- Floor of the carriage that carries a truck's mast; 120 a year.
- Datum: the lift cylinders' axes (x 0, forward positive) and the centre line (y).
- Two lift cylinders stand at y ±345, held by M12 from below, each pressing with up to 9.4 kN.
- Side plates are welded on from x −430, inner faces at y ±410.
- Kept free: outer rails from x 60; a sliding inner mast at x 70 to 210, from y ±290 outward; roller plates that come down at x 96, y ±257 to ±282; the bar that joins them and comes down with them at x 230, its screw heads from x 225.
- A reach cylinder pulls with 7.5 kN on two lugs at x 39, y 222, 45 mm above.
- A scanner stands in front, M5 screws at x 130, y 33 and 77, its body reaching x 210.
- M6 for energy chain (−335, −85 and 15) and hose tee (−392, −233 and −197); M5 for draw-wire sensor (25, −280 and −204).

The lift cylinders settle the thickness. Each presses 65 mm from its side plate: 9.4 kN x 65 mm is 0.61 kNm. If only 130 mm of plate carries that to the weld, 20 mm of S355 sees about 70 MPa. A thinner floor would want ribs, just where chain and hoses lie.

So it is one flat plate, laser-cut, and the moving parts draw its outline. It is 820 wide behind and steps in to 572 at x 58, 2 mm short of the outer rails and 4 mm clear of the inner mast. At x 90 it ends, 6 mm behind the path of the roller plates.

Only a tongue 200 wide goes on to x 215, between those plates, and carries the scanner.

Chain and draw-wire sensor are screwed into threads in the plate. Cylinders and scanner get clearance holes, as their threads are their own.

The model, in FreeCAD:

```python
"""Reach pan. Floor of the reach carriage: the lift cylinders stand on it, the energy chain lies on it, and its tongue carries the front scanner."""

import FreeCAD as App
import Part
from FreeCAD import Vector

CHANNEL = (160, 60, 18)  # depth, flange, wall of reach channels and outer rails
LEG_Y = 500
ROLLER_GAP = 47
MAST_X = 1380
MAST_Y = LEG_Y - 90
REACH_X = (810, 1570)
PAN_T, PAN_FRONT, PAN_TONGUE = 20, 1330, (1455, 100)  # the fork carriage's roller plates come down past its front edge
MAST_REAR = MAST_X - CHANNEL[0] / 2
LIFT_X = 1240
LIFT_Y = MAST_Y - 65
INNER_CHANNEL = (140, 55, 16)
INNER_Y = MAST_Y - CHANNEL[2] - ROLLER_GAP
CARRIER_T = 25
CARRIER_Y = INNER_Y - INNER_CHANNEL[2] - ROLLER_GAP
SCANNER_BOLTS = ((-22, -42), (22, -42))
FRONT_SCANNER = (1412, 55)
LIFT_WIRE = (1350, CARRIER_T + 15 - CARRIER_Y)
LOOP_Y = -35
LOOP_ENDS = (990, 925)
LOOP_END_L = 40
LOOP_BOLT_Y = 50
PAN_TEE = (835, -215)
EDGE_BREAK = 0.3
SIDES = (1, -1)  # left, right
CLEAR = {3: 3.4, 4: 4.5, 5: 5.5, 6: 6.6, 8: 9, 10: 11, 12: 13.5, 16: 17.5, 20: 22}


def holes(d, points):
    """Cylinders for holes through the pan."""
    return [Part.makeCylinder(d / 2, PAN_T, p) for p in points]


def around(centre, points):
    return [(centre[0] + x, centre[1] + y) for x, y in points]


def under(points):
    return [Vector(x - LIFT_X, y, 0) for x, y in points]


WIRE_FEET = [(-85, -38), (-85, 38)]
TEE_BOLTS = [(13, s * 18) for s in SIDES]
LOOP_BOLTS = [(-LOOP_END_L / 2, s * LOOP_BOLT_Y) for s in SIDES]

rails = INNER_Y - INNER_CHANNEL[1] - 4
half = [(REACH_X[0], MAST_Y), (MAST_REAR - 2, MAST_Y), (MAST_REAR - 2, rails), (PAN_FRONT, rails), (PAN_FRONT, PAN_TONGUE[1]), PAN_TONGUE]
outline = under([(x, -y) for x, y in half] + half[::-1])
pan = Part.Face(Part.makePolygon(outline + outline[:1])).extrude(Vector(0, 0, PAN_T))

cuts = holes(CLEAR[12], [Vector(0, s * LIFT_Y, 0) for s in SIDES])
# the front scanner hangs upside down, turned a quarter
cuts += holes(CLEAR[5], under(around(FRONT_SCANNER, [(y, x) for x, y in SCANNER_BOLTS])))
cuts += holes(5, under(around(LIFT_WIRE, WIRE_FEET)))
cuts += holes(6, under(around(PAN_TEE, TEE_BOLTS) + around((LOOP_ENDS[1], LOOP_Y), LOOP_BOLTS)))
pan = pan.cut(cuts)

# all edges of the top and bottom faces
rims = [e for e in pan.Edges if abs(e.CenterOfMass.z - PAN_T / 2) > PAN_T / 4]
result = pan.makeChamfer(EDGE_BREAK, rims)
Part.show(result)
```
